An electric lift for a wheelchair user has its motor beside its lead screw, and a pair of gears joins them. This is the gear on the motor. Depths are from the motor's mounting face.

- Motor shaft: 8 mm with a flat, 22 mm long; 2.7 N m at 110 rpm.
- Mating gear: module 1, 44 teeth, 20 degree pressure angle, 44 mm away, with teeth from 9 to 15 mm deep. The speed must not change.
- Room: 48.5 mm across from 8 to 16 mm deep, then 24 mm across down to 33 mm.
- If power fails, a helper puts an 8 mm hexagon key through a hole in the case, in line with the shaft, and turns this gear.
- Greased, in a closed case.
- Two per chair, 600 a year.

Equal speed at 44 mm centres fixes 44 teeth of module 1. The motor's 2.7 N m is 123 N at the teeth, and over a 6 mm face that bends them with only about 50 MPa. The teeth are thinned by 0.1 mm for backlash. C45 is hobbed and hardened against wear, and the bore is then ground to 8 mm.

The hub does the second job. It is 20 mm across and runs from the teeth down to 32 mm, well past the shaft's end at 22 mm. Its last 8 mm has a hexagon, 8.06 mm across flats, so the helper's key turns the gear directly and stops 2 mm short of the shaft.

A cross hole at 18.5 mm takes an M4 set screw, which bears on the shaft's flat. It lies in the hub beside the teeth, so it doesn't weaken them.

The model, in build123d:

```python
"""Motor gear. z runs toward the motor, whose mounting face is at z = 35, so a depth in the brief is 35 - z."""

import math
from build123d import *

def sin(angle):
    return math.sin(math.radians(angle))


def cos(angle):
    return math.cos(math.radians(angle))


def tan(angle):
    return math.tan(math.radians(angle))


def polar(p, radius, angle):
    return p[0] + radius * cos(angle), p[1] + radius * sin(angle)


LEAD_IN = 0.5
MODULE, TEETH, BACKLASH, GEAR_ZS = 1, 44, 0.1, (13, 20, 26)
GEAR_MOTOR_SHAFT = 8
SET_SCREW_Z = 16.5
CRANK_Z = 3
CRANK_HEX = 8.06


def outline(corners):
    """A face through corners (x, y). A third value rounds that corner or, if negative, chamfers it."""
    cuts = []
    for k, corner in enumerate(corners):
        p, size = Vector(*corner[:2]), corner[2] if len(corner) > 2 else 0
        a, b = ((Vector(*q[:2]) - p).normalized() for q in (corners[k - 1], corners[(k + 1) % len(corners)]))
        half = a.get_angle(b) / 2
        back = size / tan(half) if size > 0 else -size
        crown = p + (a + b).normalized() * size * (1 / sin(half) - 1) if size > 0 else None
        cuts.append((p + a * back, crown, p + b * back))
    return joined(cuts)


def joined(cuts):
    """A face from corners (start, crown or None, end) with straight lines between them."""
    if sum(p[2].cross(q[0]).Z + p[0].cross(p[2]).Z for p, q in zip(cuts, [*cuts[1:], cuts[0]])) < 0:
        cuts = [cut[::-1] for cut in cuts[::-1]]
    edges = []
    for (start, crown, end), following in zip(cuts, [*cuts[1:], cuts[0]]):
        if (end - start).length > 1e-6:
            edges.append(Edge.make_line(start, end) if crown is None else Edge.make_three_point_arc(start, crown, end))
        if (following[0] - end).length > 1e-6:
            edges.append(Edge.make_line(end, following[0]))
    return Face(Wire(edges))


def turned(profile):
    """A body of revolution about Z, from corners (r, z) as for outline."""
    with BuildPart() as part:
        with BuildSketch(Plane.XZ):
            add(outline(profile))
        revolve(axis=Axis.Z)
    return part.part


def plain(d, depth, above=0):
    return turned([(0, above), (d / 2, above), (d / 2, -depth), (0, -depth)])


def seat(d, depth):
    """A finely finished hole right through, with a lead-in at each end; here the ground bore."""
    r = d / 2
    return turned([(0, 0), (r + LEAD_IN, 0), (r, -LEAD_IN), (r, LEAD_IN - depth), (r + LEAD_IN, -depth), (0, -depth)])


def drill(tool, way, *points):
    """Cuts the hole at each point of the part that is being built; way points out of the face."""
    with Locations(*[Plane(p, z_dir=way) for p in points]):
        add(tool, mode=Mode.SUBTRACT)


X = Vector(1, 0, 0)
Z = Vector(0, 0, 1)


def gear_teeth():
    """Involute teeth of 20 degrees, one of them along +x."""
    pitch = MODULE * TEETH / 2
    base, radii = pitch * cos(20), (pitch - 1.25 * MODULE, pitch, pitch + MODULE)

    def involute(radius):
        angle = math.acos(base / radius)
        return math.degrees(math.tan(angle) - angle)

    halves = [90 / TEETH - math.degrees(BACKLASH / 2 / pitch) + involute(pitch) - involute(r) for r in radii]
    flanks = []
    for k in range(TEETH):
        for way in (-1, 1):
            flanks.append([Vector(*polar((0, 0), r, k * 360 / TEETH + way * half)) for r, half in zip(radii, halves)][::-way])
    return joined(flanks)


def spur_gear(bore, z0, boss, cross_hole):
    _, z1, z2 = GEAR_ZS
    with BuildPart() as gear:
        with BuildSketch(Plane.XY.offset(z1)):
            add(gear_teeth())
        extrude(amount=z2 - z1)
        add(turned([(0, z0), (10, z0, -0.5), (10, z1, 1), (12, z1), (12, z2), (0, z2)]))
        if boss:
            add(turned([(0, z1), (11, z1), (11, z2), (8.5, z2, 1), (8.5, z2 + boss, -0.3), (0, z2 + boss)]))
        drill(seat(bore, z2 + boss - z0), -Z, (0, 0, z0))
        drill(plain(4, cross_hole), X, (10, 0, SET_SCREW_Z))
    return gear.part


def motor_gear_blank(unground=0):
    return spur_gear(GEAR_MOTOR_SHAFT - unground, CRANK_Z, 0, 10)


with BuildPart() as gear:
    add(motor_gear_blank())
    with BuildSketch(Plane.XY.offset(CRANK_Z)):
        RegularPolygon(CRANK_HEX / 2, 6, major_radius=False)
    extrude(amount=8, mode=Mode.SUBTRACT)

result = gear.part
```
